A gearbox needs a removable wall that closes its wheel chamber and carries one end of the output hub. Distances run outward along the output axis from the wheel's middle.

1. Housing, aluminium: bore 110 H8, face at 41.5 reaching out to 130 diameter, eight M5 threads on 120.
2. Ball bearing 40 x 68 x 15, inner face at 30, with a 0.5 shim behind it and 0.03 of play on this side; radial load 7 kN.
3. Shaft seal 40 x 62 x 7, fitted from outside, its outer face at 56.
4. Torque arm: spigot 75 from 53 to 56, eight M8 on 90. Both hole circles are offset 22.5 degrees.
5. Oil-tight at 90 C, with a 2 mm O-ring cord.
6. It must come off without prying.

We need 6,000 a year.

The 7 kN has to reach the housing without leaning on the screws, so a pilot 10.5 mm long fits the 110 bore with 0.05 mm of play. An O-ring groove 1.6 mm deep in that pilot squeezes the 2 mm cord by about 19%.

A356 matches the housing's expansion, and a two-part gravity die suits the volume. The bearing seat ends at 45.53: bearing, shim and play added up. Beyond it the 62 bore runs out through the spigot, so the seal can be pressed in from outside and sit flush.

The ring that holds the M8 threads would be a heavy lump, so the die cores eight pockets into it from inside, between the threads. The rim is 6 mm thick with 5.5 mm screw holes. Two more holes on the same circle are threaded M5: two of the cover's own screws, turned into them, push it off. Pilot, seats and spigot are turned.

CAD program (build123d, mm):

```python
"""Side cover."""

from functools import cache
from math import cos, pi, radians, sin, tan
from build123d import *

DRUM_R = 64.5
STOCK = 1.4
BLEND = 1.5
DRAFT = 2
BREAK = 0.5
FACE_Y, FACE_R, FACE_RING_R, FACE_PAD_W = 53, 52.5, 45, 50
SPIGOT_D, SPIGOT_Y = 75, 56
SIDE_CIRCLE, SIDE_N, SIDE_M, SIDE_TAP, SIDE_DRILL = 90, 8, 8, 14, 16.5
COVER_Y, COVER_D, COVER_T, OPENING_D, INNER_Y = 41.5, 130, 6, 110, 31
COVER_CIRCLE = 120
COVER_M = 5
COVER_HOLE = 5.5
COVER_PLAY = 0.05  # pilot f7
GLAND_W = 2.65
GLAND_H = 1.6
COVER_GLAND = 35
OUT_BEARING = (40, 68, 15)
OUT_Y = 30
OUT_SEAL = (40, 62, 7)
SHIM, END_PLAY = (55, 67.8, 0.5), 0.06  # the shim in this cover is picked for this play, half of it on each side of the wheel; the bearing's outer ring slides in H7
SEAT_Y = OUT_Y + OUT_BEARING[2] + SHIM[2] + END_PLAY / 2
PORT_M = 12
PORT_PITCH = 1.5
THREADS = {5: (0.8, 4.2), 6: (1, 5), 8: (1.25, 6.8), PORT_M: (PORT_PITCH, 10.5)}  # pitch and tap drill


def circle_of(d, n):
    """n places on a circle, half a step off the axes."""
    return [(d / 2 * cos(2 * pi * (k + 0.5) / n), d / 2 * sin(2 * pi * (k + 0.5) / n)) for k in range(n)]


SIDE_HOLES, COVER_HOLES = circle_of(SIDE_CIRCLE, SIDE_N), circle_of(COVER_CIRCLE, SIDE_N)
JACK_HOLES = [(x, 0) for x in (-COVER_CIRCLE / 2, COVER_CIRCLE / 2)]  # two of the cover's screws push it off by these
UP = (Align.CENTER, Align.CENTER, Align.MIN)


def turned(*profile):
    """A solid of revolution about z from its (radius, z) corners; a third size rounds a corner."""
    with BuildPart() as body:
        with BuildSketch(Plane.XZ) as section:
            with BuildLine():
                Polyline(*[corner[:2] for corner in profile], close=True)
            make_face()
            for r, z, radius in [corner for corner in profile if len(corner) == 3]:
                fillet(section.vertices().sort_by_distance((r, z))[0], radius)
        revolve(axis=Axis.Z)
    return body.part


def filled(*profile):
    """The same, solid to the axis."""
    return turned((0, profile[0][1]), *profile, (0, profile[-1][1]))


def tapped(d, tap, drill):
    """A blind tapped hole down from z = 0, with its drill point."""
    core = THREADS[d][1] / 2
    return turned((0, 0), (d / 2, 0), (d / 2, -tap), (core, -tap), (core, -drill), (0, -drill - core * tan(radians(20))))


def drafted(outline, face, foot, angle=DRAFT, edge=0):
    """An outline that is true at z = face and widens toward z = foot; a negative angle narrows it, for a pocket."""
    with BuildPart() as block:
        with BuildSketch(Plane.XY.offset(face)):
            add(outline)
        extrude(amount=foot - face)
        draft([f for f in block.faces() if abs(f.normal_at().Z) < 0.5], Plane.XY.offset(face), angle if face > foot else -angle)
        if edge:
            fillet(block.edges().group_by(Axis.Z)[-1 if angle > 0 else 0], edge)
    return block.part


def cross(width, reach, radius, within=0):
    """Four arms on a disc, their ends square, or cut to a circle and rounded."""
    with BuildSketch() as outline:
        Rectangle(width, 2 * reach)
        Rectangle(2 * reach, width)
        Circle(radius)
        if within:
            Circle(within, mode=Mode.INTERSECT)
            fillet(outline.vertices(), 2)
    return outline.sketch


def face_outline():
    """The ring and four pads of a side face."""
    return cross(FACE_PAD_W, DRUM_R, FACE_RING_R, FACE_R)


def side_face(foot):
    """The four pads and the spigot of a side face as cast, along z from the middle of the wheel."""
    with BuildPart() as pads:
        add(drafted(face_outline(), FACE_Y + STOCK, foot))
        add(filled((FACE_RING_R - 1, FACE_Y), (FACE_RING_R - 1, FACE_Y + STOCK), (SPIGOT_D / 2 + STOCK + 0.15, FACE_Y + STOCK, BLEND), (SPIGOT_D / 2 + STOCK, SPIGOT_Y + STOCK)))
    return pads.part


def side_core():
    """What the die's core leaves free in a side wall: bearing and seal seats with stock, and pockets between the threads."""
    seat, seal = (d / 2 - STOCK for d in (OUT_BEARING[1], OUT_SEAL[1]))
    with BuildPart() as core:
        with Locations(Plane.XY.offset(INNER_Y - 1)), PolarLocations(SIDE_CIRCLE / 2, SIDE_N):
            Cone(6.5, 5.8, 13, align=UP)
        fillet(core.edges().group_by(Axis.Z)[-1], 2)
        add(filled((seat + 0.3, INNER_Y - 1), (seat - 0.3, SEAT_Y - STOCK, BLEND), (seal + 0.3, SEAT_Y - STOCK), (seal - 0.1, SPIGOT_Y + STOCK)))
    return core.part


def side_cuts():
    """What is machined off a side wall, outside and inside."""
    r, seat, seal = SPIGOT_D / 2, OUT_BEARING[1] / 2, OUT_SEAL[1] / 2
    with BuildPart() as cuts:
        add(turned((0, INNER_Y - 1), (seat + 0.5, INNER_Y - 1), (seat + 0.5, INNER_Y), (seat, INNER_Y + 0.5), (seat, SEAT_Y), (seal, SEAT_Y),
                   (seal, SPIGOT_Y - 0.5), (seal + 0.5, SPIGOT_Y), (r - 0.5, SPIGOT_Y), (r, SPIGOT_Y - 0.5), (r, FACE_Y),
                   (FACE_R + 2, FACE_Y), (FACE_R + 2, SPIGOT_Y + 2), (0, SPIGOT_Y + 2)))
        with Locations(*[(x, y, FACE_Y) for x, y in SIDE_HOLES]):
            add(tapped(SIDE_M, SIDE_TAP, SIDE_DRILL))
    return cuts.part


def gland(r, z):
    """Corners of an O-ring groove that starts at z in a pilot of radius r."""
    return (r, z), (r - GLAND_H, z), (r - GLAND_H, z + GLAND_W), (r, z + GLAND_W)


@cache
def cover_casting():
    """Along z from the middle of the wheel; the dies part at the outer face of its rim."""
    pilot, rim = OPENING_D / 2 + STOCK, COVER_D / 2 + STOCK
    with BuildPart() as casting:
        add(filled((pilot - 0.2, INNER_Y), (pilot + 0.2, COVER_Y - STOCK, BLEND), (rim - 0.2, COVER_Y - STOCK), (rim, COVER_Y + COVER_T)))
        add(side_face(COVER_Y + COVER_T - 1))
        fillet(casting.faces().filter_by_position(Axis.Z, COVER_Y + COVER_T - 0.01, COVER_Y + COVER_T + 0.01)[0].inner_wires().edges(), BLEND)
        add(side_core(), mode=Mode.SUBTRACT)
    return casting.part


pilot, rim, top = (OPENING_D - COVER_PLAY) / 2, COVER_D / 2, COVER_Y + COVER_T
with BuildPart() as cover:
    add(cover_casting())
    add(filled((pilot - 1, INNER_Y), (pilot, INNER_Y + 1), *gland(pilot, COVER_GLAND), (pilot, COVER_Y), (rim - BREAK, COVER_Y), (rim, COVER_Y + BREAK),
               (rim, top - BREAK), (rim - 2 * BREAK, top + BREAK), (rim - 2 * BREAK, SPIGOT_Y + 1)), mode=Mode.INTERSECT)
    add(side_cuts(), mode=Mode.SUBTRACT)
    with Locations(*[(x, y, COVER_Y) for x, y in COVER_HOLES]):
        Cylinder(COVER_HOLE / 2, COVER_T, align=UP, mode=Mode.SUBTRACT)
    with Locations(*[(x, y, COVER_Y) for x, y in JACK_HOLES]):
        Cylinder(COVER_M / 2, COVER_T, align=UP, mode=Mode.SUBTRACT)

result = cover.part
```
